- Holds a flat lithium pouch cell in place inside a lamp's plastic cup, so that it doesn't rattle or pull on its leads.
- Cell: 30 x 41.5 x 5 mm, 13 g, soft foil underside.
- Cup: flat, smooth polycarbonate floor, larger than the cell. A circuit board lies 6.5 mm above it.
- Keep at least 0.9 mm free over the cell, because it swells with age.
- The owner must be able to pull the old cell off by hand without tearing the foil.
- Carried about and left in the sun; the cell may reach 55 °C.
- 200,000 a year.

The cell weighs only 0.13 N, so holding it is easy and getting it off again is the harder half. I use double-sided foam tape and cover only a strip, 10 x 24 mm, about a fifth of the cell's underside. A full-size pad would hold the foil so widely that pulling the cell off could tear it.

The tape is 0.5 mm thick. With the 5 mm cell that leaves 1 mm under the board for swelling. Foam also follows a soft pouch better than a thin film would.

Both faces carry their own adhesive, so no glue is dispensed. The strip is cut on a steel-rule die, with corners rounded 2 mm so that they don't lift.

The part in CadQuery (millimetres):

```python
"""Cell pad."""

import cadquery as cq

PAD_W, PAD_L, PAD_T, PAD_CORNER = 10, 24, 0.5, 2  # a strip that peels off by hand

result = (
    cq.Workplane("XY")
    .box(PAD_W, PAD_L, PAD_T, centered=(True, True, False))
    .edges("|Z")
    .fillet(PAD_CORNER)
)
```
